Please design the left outer panel of a model flying wing. It runs 800 mm outward from a flat root face. The datum is the root's leading edge, on the chord line.

- Root neighbour: 455 mm chord, reflexed section, 10% thick, 1% camber, 2 mm trailing edge.
- Two 6 mm pins enter 40 mm at 50 and 350 mm back, on the chord line.
- A 12 mm square tube, 300 mm back, reaches 415 mm out.
- A 15 mm square tube, 800 mm long, follows the quarter chord. Its axis leaves the root face 114 mm back, swept 21.5°, and the tube starts 15 mm along it.
- Two upright ribs, 6 x 24 mm, join the tubes 295 and 405 mm out. They reach from 313 mm back forward to 213 and 257 mm back.

Tubes and ribs are centred 2 mm below the chord line and arrive as one glued frame. Lift is 46 N in the hardest turn. I need at least 0.25 m² of area and nothing beyond 750 mm back. It lands on its belly. Make 20 a year.

The tubes take the bending, so the panel can be light foam that survives landings: expanded polypropylene, 25 kg/m³, about 164 g.

The tip chord is 265 mm, which gives (455 + 265) / 2 x 800 = 0.288 m². With the quarter chord on the swept tube, the tip's leading edge lies 362 mm back and its rear corner 627 mm back. One degree of washout unloads the tip.

The frame arrives in one piece, so every slot opens to the underside and the frame drops straight in. The slots are 0.5 mm wider than the tubes and ribs, for glue. At least 8 mm of foam stays above them, and the upper skin is unbroken. The cost is an open groove under the tubes.

At 20 a year a mould doesn't pay. The panel is routed from both sides inside a frame of its own block, then drilled 6.3 mm for the pins.

The model, in CadQuery:

```python
"""Left panel.

x points to the nose, y to the left tip and z up, from the aircraft's centreline at belly height.
The brief's datum, the root's leading edge on the chord line, is at (0, 150, 30).
"""

import cadquery as cq
from math import atan2, cos, degrees, radians, sin, tan

SPAN = 1900
POD_W = 300  # span of the straight centre section, from root face to root face
ROOT_CHORD = 455
TIP_CHORD = 265
TIP_SETBACK = 362
CHORD_Z = 30  # root chord line above the belly
TIP_DROP = 2  # the tip's quarter chord below the root's
WASHOUT = 1  # about the quarter chord
EDGE_T = 2  # trailing edge
UPPER_POLES = [(0, 0), (0, 3.5), (12, 8), (38, 8.5), (70, 1), (100, 0)]
LOWER_POLES = [(0, 0), (0, -3), (10, -5), (38, -4.5), (70, -3), (100, 0)]
ROOT_Y = POD_W / 2
TIP_Y = SPAN / 2
UP, DOWN = 1, -1
LEFT = 1
GLUE_PLAY = 0.3  # of holes over the pins glued into them
SPAR_Z = 28  # axis of all spars
SLOT_PLAY = 0.5
CROSS_SPAR, CROSS_SPAR_L = 12, 1130  # square tube
WING_SPAR, WING_SPAR_L = 15, 800  # square tube, along the quarter chord; its size is set by torsion
SPAR_INSET = 15  # from the root face to the wing spar, along the spar
CROSS_SPAR_X = -300
QUARTER_ROOT_X = -ROOT_CHORD / 4
QUARTER_TIP_X = -TIP_SETBACK - TIP_CHORD / 4
SPAR_SWEEP = degrees(atan2(QUARTER_ROOT_X - QUARTER_TIP_X, TIP_Y - ROOT_Y))
INNER_RIB_Y, OUTER_RIB_Y = 445, 555
RIB_T = 6
RIB_H = 24
RIB_END = 7  # plywood beyond each hole
RIB_PLAY = 0.2  # of the holes over the tubes
PIN_D = 6
PIN_L = 80
PIN_XS = (-50, -350)  # two to a root, which set the panel's incidence within 0.2 degrees
PIN_HOLE_DEPTH = PIN_L / 2 + 1
PIN_LEAD_IN = 0.5


def section_poles(side, y):
    """Poles (x, y, z) of the upper or lower surface at the root (ROOT_Y) or tip (TIP_Y)."""
    out = (y - ROOT_Y) / (TIP_Y - ROOT_Y)
    chord = ROOT_CHORD + out * (TIP_CHORD - ROOT_CHORD)
    poles = []
    for along, high in UPPER_POLES if side == UP else LOWER_POLES:
        aft = chord * along / 100
        twist = (aft - chord / 4) * tan(radians(WASHOUT * out))
        z = CHORD_Z - out * TIP_DROP + twist + chord * high / 100 + side * EDGE_T / 2 * along / 100
        poles.append((-out * TIP_SETBACK - aft, y, z))
    return poles


def wing_section(y):
    upper, lower = ([(x, z) for x, _, z in section_poles(side, y)] for side in (UP, DOWN))
    return (
        cq.Workplane("XZ", origin=(0, y, 0))
        .bezier(upper)
        .lineTo(*lower[-1])
        .bezier(lower[::-1])
        .wire()
        .val()
    )


def pin_hole(x, y, way):
    """Hole for a root pin, with its lead-in, from the face at y toward way."""
    r = (PIN_D + GLUE_PLAY) / 2
    corners = [(0, 0), (r + PIN_LEAD_IN, 0), (r, PIN_LEAD_IN), (r, PIN_HOLE_DEPTH), (0, PIN_HOLE_DEPTH)]
    return (
        cq.Workplane("XY", origin=(x, y, CHORD_Z))
        .polyline([(u, way * v) for u, v in corners])
        .close()
        .revolve(360, (0, 0), (0, 1))
    )


def on_spar(run):
    """(x, y) on the left wing spar's line, run from the root face."""
    return QUARTER_ROOT_X - run * sin(radians(SPAR_SWEEP)), ROOT_Y + run * cos(radians(SPAR_SWEEP))


def rib_holes(y):
    """(x from the cross spar, width, height) of both holes in the rib at y; the wing spar passes at a slant."""
    sweep = radians(SPAR_SWEEP)
    wing_x = on_spar((y - ROOT_Y) / cos(sweep))[0] - CROSS_SPAR_X
    return [(0, CROSS_SPAR + RIB_PLAY, CROSS_SPAR + RIB_PLAY),
            (wing_x, WING_SPAR / cos(sweep) + RIB_T * tan(sweep) + RIB_PLAY, WING_SPAR + RIB_PLAY)]


def rib_ends(y):
    """Rear and front end of the rib at y, from the cross spar."""
    return [x + way * (width / 2 + RIB_END) for (x, width, _), way in zip(rib_holes(y), (-1, 1))]


def slot(centre, run, width, top, angle=0):
    """Round-ended slot from the belly up to top, run between the centres of its ends."""
    return cq.Workplane("XY").pushPoints([centre]).slot2D(run + width, width, angle).extrude(top)


panel = cq.Workplane(obj=cq.Solid.makeLoft([wing_section(ROOT_Y), wing_section(TIP_Y)], True))
# slots for the spars and ribs
panel = panel.cut(
    slot(on_spar(SPAR_INSET + WING_SPAR_L / 2), WING_SPAR_L, WING_SPAR + SLOT_PLAY,
         SPAR_Z + WING_SPAR / 2, 90 + SPAR_SWEEP)
)
panel = panel.cut(
    slot((CROSS_SPAR_X, 0), CROSS_SPAR_L, CROSS_SPAR + SLOT_PLAY, SPAR_Z + CROSS_SPAR / 2, 90)
)
for y in (INNER_RIB_Y, OUTER_RIB_Y):
    rear, front = rib_ends(y)
    panel = panel.cut(
        slot((CROSS_SPAR_X + (rear + front) / 2, y), front - rear, RIB_T + SLOT_PLAY, SPAR_Z + RIB_H / 2)
    )
for x in PIN_XS:
    panel = panel.cut(pin_hole(x, ROOT_Y, LEFT))

result = panel
```
